Design the sheet that parts the warm, damp machinery bay of a refrigerated cabinet from the foam insulation above it. Taking x from the cabinet's middle, y from its front face and z from the ground, it fits a shell 648.2 mm wide inside with a 0.9 mm front; below it, a bulkhead and a hinge's backing plate, which lies against the front at x 265 to 323, both end at z 292, and behind it a back skin starts at y 540.8, with 2.9 mm tapping screws at x -280, 60 and 280, z 299. Four 40 mm square blocks at x ±225, y 70 and 390 stand on it and carry the chamber with 450 N of samples, a 9.5 mm drain tube passes at x -205, y 460, and the yearly need is 1,000.

This is a shallow tray of 0.91 mm DC01, laser cut and folded, then welded into the shell and powder coated with it against the bay's damp.

Its four edges turn up 12 mm. Turned down, the front one would hit the hinge's backing plate, which lies against the shell just below. The side edges give faces for spot welds to the shell. The rear edge takes the back skin, with three 2.2 mm pilot holes 7 mm above the underside for the 2.9 mm tapping screws.

The samples put 450 / 4 = 112 N on each block, besides the chamber's own weight. The blocks' outer faces stand 79 mm from the welded sides and their middles 99 mm, but the sheet between them still bends. Taken alone, as a strip resting on its sides, it would see 2 x 112 x 99 = 22,200 N mm across its 540 mm depth, or about 300 N/mm², which is past DC01's yield. The foam prevents that: it sets round the blocks and bonds the sheet to the chamber's floor, 34 mm above, and as the two skins of one thick panel they see under 2 N/mm². So the chamber is loaded only after the foam has set.

The drain hole is 11 mm, which leaves 0.7 mm round the tube for scatter between chamber and roof. The walls stop short of each corner, as relief for folding.

The part in CadQuery (millimetres):

```python
"""Bay roof. x and y are the cabinet's; z = 0 is the roof's underside, 292 mm above the ground."""

import cadquery as cq

T = 0.91
T_INOX = 0.76
TAPPING_PILOT = 2.2
W = 650
ROOF_Z, DECK_Z, LINER_Y, WALL_T = 292, 1243, 490, 50  # the foamed box, with a service chase behind it
FOAM_Y = LINER_Y + T_INOX + WALL_T
INNER_W, DECK_D, DECK_Y = W - 2 * T, FOAM_Y - T, (FOAM_Y + T) / 2
LINER_Z = 750
SKIN_SCREWS = [(x, z - LINER_Z) for x in (-280, 60, 280) for z in (ROOF_Z + 7, DECK_Z - 10)]
DRAIN_AT = (-205, 460)


def fold(plane, across, h, t, along):
    """Sheet folded up at both ends, its outside on the profile's base line, centred along the plane's normal."""
    a = across / 2
    return (
        cq.Workplane(plane)
        .moveTo(-a, h)
        .vLineTo(2 * t)
        .tangentArcPoint((2 * t, -2 * t))
        .hLineTo(a - 2 * t)
        .tangentArcPoint((2 * t, 2 * t))
        .vLineTo(h)
        .hLineTo(a - t)
        .vLineTo(2 * t)
        .tangentArcPoint((-t, -t))
        .hLineTo(-a + 2 * t)
        .tangentArcPoint((-t, t))
        .vLineTo(h)
        .close()
        .extrude(along / 2, both=True)
    )


def pan(w, d, h, t):
    """A floor on z = 0 with four walls folded up."""
    return fold("XZ", w, h, t, d - 4 * t).union(fold("YZ", d, h, t, w - 4 * t))


drain = cq.Workplane("XY").center(*DRAIN_AT).circle(5.5).extrude(T)
screws = (
    cq.Workplane("XZ", origin=(0, FOAM_Y, 0))
    .pushPoints([(x, LINER_Z + y - ROOF_Z) for x, y in SKIN_SCREWS[::2]])
    .circle(TAPPING_PILOT / 2)
    .extrude(T)
)

roof = pan(INNER_W, DECK_D, 12, T).translate((0, DECK_Y, 0)).cut(drain).cut(screws)

result = roof
```
